- Part of a robot joint: it holds an encoder's read head and the end bearing of the shaft whose angle is read.
- Datum: the brake's rear face and the joint's axis; heights to the rear.
- Brake: 100 mm across, with a 96 mm step, 2 mm high, at its rear edge. Three M3 screws on a 90 circle run through it from behind.
- Motor's magnetic ring: 45 mm across, turning, top at height 3.
- Output shaft: 20 mm, in a bearing 20 x 27 x 4 with its front face at 3.6.
- Output's magnetic ring: 33 mm across, from height 8.8 up.
- Read head: a 5 mm nose, its centre 3 mm from the head's edge. That edge must clear the output's ring by 0.5 mm; the nose reads the motor's ring from 3.6.
- Circuit board: underside at 13, on three M3 posts 6 mm high, 70 circle, midway between the brake's screws and one of them in line with the nose. Its heat must leave through this part. An aluminium block brings it: 12 mm radially by 20 across, glued to this part's rear face at a radius of 32, 30 degrees clockwise from the nose as seen from behind.
- 200 a year.

The 0.5 mm air gap governs everything. If bearing and read head sat in different parts, their errors would add up in it. So the bearing's seat and the nose's hole are cut in one disc, turned from 6061-T6, which also conducts the board's heat into the brake. It is anodised.

The nose goes in a reamed 5 mm hole at a radius of 16.5 + 0.5 + 3 = 20 mm. The bearing is pressed by 0.015 mm into a pocket that opens toward the brake and ends on a 0.8 mm lip.

A recess of 47 mm, 3.6 deep, clears the motor's ring by 1 mm at its edge and 0.6 above. A 3.4 mm web stays over it. Outside, a short skirt fits the brake's step with about 0.03 mm of play. The M3 heads are sunk by 2 mm, and the posts' threads go right through the 7 mm body.

CAD program (FreeCAD, mm):

```python
"""Shoulder encoder carrier. Centred on the brake. It holds the bearing of the cable tube, which is the output shaft, and the read head, so that the encoder's gap lies within one piece, and carries the board.
z runs to the rear from the joint's output face; the brake's rear face is at z = 128.65."""

import math

import FreeCAD as App
import Part
from FreeCAD import Vector

CARRIER, CARRIER_SINK, CARRIER_GRIP = (3.6, 7, 8.4), 2, 0.015  # over the brake: the encoder carrier's web, top and boss; its counterbores; its bearing's press fit
REGISTER = (2, 1.5)
HEAD_GAP = 0.5
HEAD_NOSE = 5

# The shoulder's joint module. Its z runs from the output face to the lid.
bearing = (136, 106, 16, 54)  # crossed rollers: outside, inner ring, width, pilot
gear = (40, 160, 101.6, 135, 17, 28.6, 64, 32)  # strain wave set: size, ratio, pitch circle, outside, width, cup length, boss, bore
cover_t = 12
motor = (100, 18, 6, 75, 62)  # outside, stack, end winding, air gap circle, rotor bore
rotor_bearing = (30, 42, 7)  # bore, outside, width
tube_bearing = (27, 4)  # outside, width
brake = (100, 14, 25)  # outside, length, and the length of its screws
board_screws = 70  # circle

CASE_STEP = 1.5
END_FLOAT = 0.05
SHIM_T = 0.5
CLEARANCE = {3: 3.4}

z_ring = bearing[2] + gear[5]
z_cover = z_ring + gear[4]
z_case = z_cover + cover_t
z_stack = z_case + 1 + motor[2]
z_wall = z_stack + motor[1] + motor[2] + 1
z_brake = z_wall + rotor_bearing[2] + END_FLOAT + SHIM_T + CASE_STEP
z_rear = z_brake + brake[1]
journal = rotor_bearing[0] - 1
ring_r = journal / 2 + 2  # output encoder ring
head_r = (ring_r + HEAD_GAP, ring_r + HEAD_GAP + HEAD_NOSE + 1)
register_r = brake[0] / 2 - REGISTER[0]
brake_circle = motor[0] - 10


def outline(points):
    """A closed face in the XZ plane. A third number chamfers that corner."""
    corners = [Vector(p[0], 0, p[1]) for p in points]
    path = []
    for k, p in enumerate(points):
        here = corners[k]
        if len(p) > 2:
            for other in (corners[k - 1], corners[(k + 1) % len(points)]):
                path.append(here + (other - here).normalize() * p[2])
        else:
            path.append(here)
    return Part.Face(Part.makePolygon(path + path[:1]))


def drill(part, places, d, depth):
    """Holes along -z of each place."""
    return part.cut([Part.makeCylinder(d / 2, depth, place - Vector(0, 0, depth)) for place in places])


def circle_of(count, d, z, start=0):
    angles = [math.radians(start + 360 * k / count) for k in range(count)]
    return [Vector(d / 2 * math.cos(a), d / 2 * math.sin(a), z) for a in angles]


web, top, boss = (z_rear + z for z in CARRIER)
r = brake[0] / 2
seat = (tube_bearing[0] - CARRIER_GRIP) / 2
room = journal / 2 + 9
skirt = z_rear - REGISTER[1]
lip = web + tube_bearing[1]

profile = outline([(seat - 1, boss), (seat + 2, boss, 0.3), (seat + 2, top), (r, top, 0.5), (r, skirt, 0.3), (register_r, skirt, 0.3),
                   (register_r, z_rear), (room, z_rear, 0.3), (room, web), (seat, web, 0.3), (seat, lip), (seat - 1, lip)])
carrier = profile.revolve(Vector(0, 0, 0), Vector(0, 0, 1), 360)
carrier = drill(carrier, circle_of(3, brake_circle, top), CLEARANCE[3], CARRIER[1])
carrier = drill(carrier, circle_of(3, brake_circle, top), 6, CARRIER_SINK)
carrier = drill(carrier, circle_of(3, board_screws, top, 60), 3, CARRIER[1])
carrier = drill(carrier, [Vector(-sum(head_r) / 2, 0, top)], HEAD_NOSE, CARRIER[1])

result = carrier
Part.show(result)
```
